- Divides a kitchen machine's cabinet into a wet front with sink and waste, and a dry rear bay for electrics. Carries those electrics.
- Datum: cabinet's middle (x), ground (z). Front face at depth 580.
- Side walls at x ±302.8, floor at z 143, worktop's underside at z 698.8.
- A worktop beam, 602 long, comes down behind it to z 668.8, from depth 587.
- 50 mm waste pipe passes at x 248, z 357.
- Rear: generator, 4.5 kg, M5 at x −200 and 0, z 187 and 447; power supply, 0.8 kg, M4 at x 105 and 155, z 365 and 515; device rail, 1 kg with its devices, M4 at x −180 and 0, z 570; M5 earth stud at x 60, z 260.
- Front: breaker box, 0.5 kg, M4 at x −258, z 370 and 490; its cables pass at z 405 and 455 in grommets for 20 mm holes.
- 300 a year.

The wall has to stop splashes and carry about 7 kg, so one sheet of 1 mm 304 is enough, laser-cut with all its holes and folded twice. The side flanges are 20 mm deep and point to the rear. They stiffen the web and give the laps for spot welds to the side walls.

The flanges end at z 660. Higher up they would leave the worktop's beam only 0.8 mm at each end. Above that the web runs on flat to the worktop, 600.6 mm wide, which leaves a 2.5 mm slot at each top corner, well above the waste.

The waste pipe gets a 53 mm hole, so it can be pushed through at its slight fall. That leaves a ring 1.5 mm wide round the pipe, and since the pipe falls to the rear, a leak at the waste could run along it through an open ring into the electrics' bay. So once the pipe is in, a bead of silicone sealant all round it, on the wall's front, closes the ring. The sealant is a neutral-cure one, which holds on the PVC pipe as well as on steel. To draw the pipe out again, a fitter has to cut the bead, and lay a new one afterwards. Generator, supply and breaker have threads of their own and need only clearance holes. The rail's two 5.4 mm holes take self-clinching M4 nuts, because 1 mm sheet holds no useful thread. The earth stud is pressed into a 5 mm hole.

CAD program (OpenSCAD, mm):

```openscad
// Partition. Its back lies in z = 0, and y is the height above the ground.

$fn = 96;

eps = 0.1;

PANEL_T = 1;
SKIN_T = 1.2;
CLEAR_M4 = 4.5;
CLEAR_M5 = 5.5;
CLINCH_HOLE = 5.4;  // for an M4 self-clinching nut
WIDTH = 610;
TOP = 700;
BODY_HALF = WIDTH / 2 - SKIN_T;
INNER_HALF = BODY_HALF - PANEL_T;
FLOOR_Z = 143;
PARTITION_Y = 580;
PARTITION_FLANGE = 20;
PARTITION_FLANGE_TOP = 660;
CENTRE_X = 44;  // of the sink
SINK_Y = 238;
BOWL_DEPTH = 172;
STRAINER_DROP = 113;
WASTE_FALL = 5;
OUTLET_FALL = 1;
WASTE_X = 248;
ELBOW_R = 37;
FALL_REACH = ELBOW_R * tan(45 - WASTE_FALL / 2);
FALL_Z = TOP - BOWL_DEPTH - STRAINER_DROP - FALL_REACH;
WASTE_Z = FALL_Z - (WASTE_X - CENTRE_X) * tan(WASTE_FALL);
WASTE_HOLE = 53;  // the ring round the 50 mm pipe is sealed with silicone, on the wall's front
PARTITION_WASTE_Z = WASTE_Z - (PARTITION_Y - SINK_Y) * tan(OUTLET_FALL);
GENERATOR_AT = [-100, 317];
GENERATOR_PITCH = [200, 260];
GENERATOR_SCREWS = [for (i = [-1, 1], k = [-1, 1]) [i * GENERATOR_PITCH[0] / 2, k * GENERATOR_PITCH[1] / 2]];
SUPPLY_AT = [130, 440];
SUPPLY_PITCH = [50, 150];
SUPPLY_SCREWS = [for (i = [-1, 1], k = [-1, 1]) [i * SUPPLY_PITCH[0] / 2, k * SUPPLY_PITCH[1] / 2]];
DIN_AT = [-90, 570];
DIN_PITCH = 180;
EARTH_AT = [60, 260];
BREAKER_AT = [-258, 430];
BREAKER_SCREWS = [[0, -60], [0, 60]];
BREAKER_WAYS = [[0, 25], [0, -25]];
BREAKER_HOLE = 20;

web = INNER_HALF - 2.5 * PANEL_T;

// A w by h rectangle that stands on y = 0, with its lower corners rounded.
module round_bottomed(w, h, r) {
    hull() {
        for (side = [-1, 1])
            translate([side * (w / 2 - r), r]) circle(r);
        translate([-w / 2, r]) square([w, h - r]);
    }
}

// Section of a folded sheet; its bends have an inside radius of t.
module channel(w, h, t) {
    difference() {
        round_bottomed(w, h, 2 * t);
        translate([0, t]) round_bottomed(w - 2 * t, h, t);
    }
}

// Holes of diameter d through the web, at spots around a point.
module holes(d, at, spots = [[0, 0]]) {
    for (spot = spots)
        translate([at[0] + spot[0], at[1] + spot[1], -eps])
            cylinder(d = d, h = PANEL_T + 2 * eps);
}

difference() {
    union() {
        translate([0, FLOOR_Z, PANEL_T])
            rotate([-90, 0, 0])
                linear_extrude(PARTITION_FLANGE_TOP - FLOOR_Z)
                    channel(2 * INNER_HALF, PARTITION_FLANGE, PANEL_T);
        translate([-web, PARTITION_FLANGE_TOP - eps, 0])
            cube([2 * web, TOP - SKIN_T - PARTITION_FLANGE_TOP + eps, PANEL_T]);
    }
    holes(WASTE_HOLE, [WASTE_X, PARTITION_WASTE_Z]);
    holes(CLEAR_M5, GENERATOR_AT, GENERATOR_SCREWS);
    holes(CLEAR_M4, SUPPLY_AT, SUPPLY_SCREWS);
    holes(CLINCH_HOLE, DIN_AT, [[-DIN_PITCH / 2, 0], [DIN_PITCH / 2, 0]]);
    holes(5, EARTH_AT);
    holes(CLEAR_M4, BREAKER_AT, BREAKER_SCREWS);
    holes(BREAKER_HOLE, BREAKER_AT, BREAKER_WAYS);
}
```
